A removable obstacle sensor plugs on the roof of a toy drone, and this is the lower half of its housing. Datum: axis of the roof's plug tower, z = 0 at the tower's foot, y rearward.

- Tower: 8.8 mm across, 2.9 mm high, with a flat 3.4 mm from its axis toward the rear. Round it the roof rises to z = 1.1.
- The circuit board's underside is at z = 6.3, with holes at (-4.7, -8.6) and (4.7, 8.6). Screws of 1.4 x 5 mm from below pass through it into the upper half. Its four-pin plug, 5.1 x 2.1 mm, hangs on the tower's axis.
- The upper half meets this one at z = 10.6. There the housing is 22.6 mm wide at its open front, y = -14.7, 23.8 mm at its widest, y = 10.6, and 20.4 mm at the rear, y = 17.1.
- 3 mm emitters lie in that plane: one to each side at y = 1.4, one to the rear.
- A 1.2 mm panel, 0.5 mm back, shuts the front.

The owner pulls the sensor straight off. 200,000 a year.

The four pins must never go in the wrong way round, so the base has a round neck with a D-shaped socket that only fits the tower one way. The socket is 9.0 mm across, 0.2 mm over the tower, and 3.0 mm deep. The neck's foot therefore lands on the roof 0.1 mm before the tower reaches the socket's end. Above it a 6.6 mm hole clears the plug.

I mould the half in ABS with walls of 1.1 mm, parted in the plane of the emitters. Their holes are then plain half rounds in the rim, and the LEDs are laid in with the board. A half collar, 5 mm across, surrounds each side emitter.

Two posts, 4.9 mm across, carry the board. Each has a 1.6 mm hole and, 0.95 mm below the board, a seat for the screw's head, so one screw clamps base, board and upper half together. Two short ribs inside the open front stop the panel.

The model, in CadQuery:

```python
"""Turret base. Drawn from the drone's origin: the tower's axis lies at x = 0, y = -35.6, and its foot at z = 52.6."""

import math
import cadquery as cq

WALL = 1.1
DRAFT = 1
RIB_DRAFT = 0.6
PLAY = 0.2
END_PLAY = 0.1
LEAD_IN = 0.3
SMALL_CLEAR = 1.6
SMALL_WELL = 3.0
TOWER_Y, TOWER_D, TOWER_FLAT, TOWER_Z = -35.6, 8.8, 3.4, (52.6, 55.5)
LED_D = 3
TURRET_Z, TURRET_ROUND = 63.2, 5.4
TURRET_ROWS = [(-50.3, 22.6, 12), (-25, 23.8, 13.6), (-18.5, 20.4, 10.8)]  # y, width, height
EMITTER_Y = -34.2
EMITTER_X = 13.6
COLLAR_D = 5
NECK_D, PANEL_RECESS, PANEL_THICK = 11, 0.5, 1.2
TURRET_BOARD_Z = (58.9, 59.7)
TURRET_POSTS = [(-4.7, -44.2), (4.7, -27)]


def lean(height, draft=DRAFT):
    return abs(height) * math.tan(math.radians(draft))


def peg(x, y, root, tip, d, draft=RIB_DRAFT):
    """A boss or a cored hole, d across at its root, that narrows toward its tip."""
    cone = cq.Solid.makeCone(
        d / 2,
        d / 2 - lean(tip - root, draft),
        abs(tip - root),
        cq.Vector(x, y, root),
        cq.Vector(0, 0, math.copysign(1, tip - root)),
    )
    return cq.Workplane(obj=cone)


TURRET_FRONT, TURRET_REAR, TURRET_SEAT = TURRET_ROWS[0][0], TURRET_ROWS[-1][0], TURRET_BOARD_Z[0] - 0.95


def turret_section(y, wide, high, wall=0):
    r = TURRET_ROUND * high / TURRET_ROWS[0][2] - 0.1 - wall
    w, h = wide / 2 - wall, high / 2 - wall
    c = r * (1 - math.sqrt(0.5))
    return (
        cq.Workplane("XZ", origin=(0, y, TURRET_Z))
        .moveTo(-w, r - h)
        .threePointArc((c - w, c - h), (r - w, -h))
        .lineTo(w - r, -h)
        .threePointArc((w - c, c - h), (w, r - h))
        .lineTo(w, h - r)
        .threePointArc((w - c, h - c), (w - r, h))
        .lineTo(r - w, h)
        .threePointArc((c - w, h - c), (-w, h - r))
        .close()
        .val()
    )


def turret_body(wall=0):
    front, middle, rear = TURRET_ROWS
    sections = [turret_section(*front, wall), turret_section(*middle, wall), turret_section(*rear, 1.05 * wall)]
    end = TURRET_REAR - wall - 0.05
    tail = (
        cq.Workplane("YZ")
        .polyline([
            (end, TURRET_Z),
            (end - lean(8), TURRET_Z - 8),
            (TURRET_REAR + 2, TURRET_Z - 8),
            (TURRET_REAR + 2, TURRET_Z + 8),
            (end - lean(8), TURRET_Z + 8),
        ])
        .close()
        .extrude(15, both=True)
    )
    return cq.Workplane(obj=cq.Solid.makeLoft(sections, True)).cut(tail)


# The room inside, less the panel's stops and the board's posts
root, panel_back = TURRET_Z - 9, TURRET_FRONT + PANEL_RECESS + PANEL_THICK
stops = (
    cq.Workplane("XY", origin=(0, panel_back + 0.55, root))
    .pushPoints([(-3.5, 0), (3.5, 0)])
    .rect(2, WALL)
    .extrude(TURRET_Z - 3.6 - root)
)
room = turret_body(WALL).cut(stops)
for x, y in TURRET_POSTS:
    room = room.cut(peg(x, y, TURRET_BOARD_Z[0], root, SMALL_WELL + 1.9, -RIB_DRAFT))

# The shell, with its emitter collars and neck
collars = (
    cq.Workplane("YZ", origin=(0, EMITTER_Y, TURRET_Z))
    .circle(COLLAR_D / 2)
    .extrude(EMITTER_X, both=True)
    .faces("<X or >X")
    .chamfer(LEAD_IN)
)
side_holes = (
    cq.Workplane("YZ", origin=(0, EMITTER_Y, TURRET_Z))
    .circle((LED_D + 0.1) / 2)
    .extrude(EMITTER_X + 1, both=True)
)
rear_hole = (
    cq.Workplane("XZ", origin=(0, TURRET_REAR + 1, TURRET_Z))
    .circle((LED_D + 0.1) / 2)
    .extrude(3)
)
upper_half = cq.Workplane("XY", origin=(0, -35, TURRET_Z)).box(40, 40, 15, centered=(True, True, False))
base = (
    turret_body()
    .union(collars)
    .union(peg(0, TOWER_Y, TURRET_Z - 5, TOWER_Z[0], NECK_D + 0.4, DRAFT))
    .cut(room)
    .cut(side_holes)
    .cut(rear_hole)
    .cut(upper_half)
)

# Screw holes and wells through the posts
for x, y in TURRET_POSTS:
    clearance = (
        cq.Workplane("XY", origin=(x, y, TURRET_SEAT))
        .circle(SMALL_CLEAR / 2)
        .extrude(TURRET_BOARD_Z[0] - TURRET_SEAT)
    )
    base = base.cut(clearance).cut(peg(x, y, TURRET_SEAT, TURRET_SEAT - 3, SMALL_WELL, -RIB_DRAFT))

# The tower's socket, with one flat toward +y, and the wire passage above it
socket_d, socket_flat = TOWER_D + PLAY, TOWER_FLAT + PLAY / 2
socket_depth = TOWER_Z[1] + END_PLAY - TOWER_Z[0]
flat = (
    cq.Workplane("XY", origin=(0, TOWER_Y + socket_flat + socket_d / 2, TOWER_Z[0]))
    .rect(2 * socket_d, socket_d)
    .extrude(socket_depth)
)
socket = (
    cq.Workplane("XY", origin=(0, TOWER_Y, TOWER_Z[0]))
    .circle(socket_d / 2)
    .extrude(socket_depth)
    .cut(flat)
)
base = base.cut(socket).cut(peg(0, TOWER_Y, TOWER_Z[1], TOWER_Z[1] + 3.5, 6.6, -DRAFT))

result = base
```
